Two people carry our laboratory bath, 24.6 kg dry, one at the front and one at the rear. Each needs a handle on the cabinet's vertical end face. Allow for 150 N straight up on one handle, with the grip taken anywhere along it.

Two M5 screws come out of the face from inside, level with each other and 125 mm apart. They project 7.8 mm. The face is flat and well backed around them.

The bath stands in a gap 500 mm deep and its cabinet takes 395 mm, so a handle may stand out 52 mm at most; less leaves more room for hoses. Expect bare hands and splashes of water, glycol and silicone oil. At two per bath, that is 3,000 a year.

A hand needs room behind the bar, and the gap behind the bath is short. The handle stands out 47 mm of the 52 allowed: 12 mm of bar and 35 mm for fingers, over a clear width of 114 mm. Large fingers are about 20 mm thick, so with 15 mm behind the bar, 5 mm too little, a bare hand couldn't close round it. The lift bears on the fingers through the bar's underside. A 6 mm strip with sharp edges would cut into them at 150 N, so the bar is twice as thick and its long edges are rounded to 3 mm. The rounds run on down the legs to the feet.

I mill it from 6061-T6 flat bar, which needs no casting tool at 3,000 a year, and anodise it against splashes. The inside corners have a 3.5 mm radius, so a cutter of up to 7 mm can form them. A corner-rounding cutter, its tip no wider than that, then follows the edges from both sides.

The bar is 10 mm high, in the direction of the lift. With 150 N in the middle, the bending stress is (150 × 125 / 4) / (12 × 10² / 6) = 23 MPa. The rounded edges take 15% off the section's modulus, which makes it 27 MPa, against a yield near 275.

Each leg is 11 mm wide and takes an M5 thread 11 mm deep, more than the screw's 7.8 mm. The lift also tips the foot about its edge, 5 mm from the screw: with the grip at one end, 150 × 41 / 5 = 1,230 N of pull, which M5 bears easily.

The model, in CadQuery:

```python
"""Handle."""

import cadquery as cq

HANDLE_L = 136
HANDLE_OUT = 47
HANDLE_H = 10
HANDLE_LEG = 11
HANDLE_BAR = 12
HANDLE_SPAN = HANDLE_L - HANDLE_LEG
HANDLE_THREAD = 11
TAP_ROOM = 2
SIDES = (-1, 1)


feet = cq.Plane((0, 0, HANDLE_H / 2), (1, 0, 0), (0, 1, 0))
screws = [(s * HANDLE_SPAN / 2, 0) for s in SIDES]
gap = (
    cq.Workplane("XY")
    .center(0, -(HANDLE_OUT - HANDLE_BAR) / 2)
    .rect(HANDLE_L - 2 * HANDLE_LEG, HANDLE_OUT - HANDLE_BAR)
    .extrude(HANDLE_H)
    .edges("|Z and <Y")
    .fillet(3.5)
)
handle = (
    cq.Workplane("XY")
    .center(0, -HANDLE_OUT / 2)
    .rect(HANDLE_L, HANDLE_OUT)
    .extrude(HANDLE_H)
    .edges("|Z and <Y")
    .fillet(5)
    .cut(gap)
    .edges("|X and (not >Y)")
    .fillet(3)  # spares a bare hand; the rounds run on down the legs
)
for d, depth in ((5, HANDLE_THREAD), (4.2, HANDLE_THREAD + TAP_ROOM)):
    handle = handle.cut(
        cq.Workplane(feet).pushPoints(screws).circle(d / 2).extrude(-depth)
    )

result = handle
```
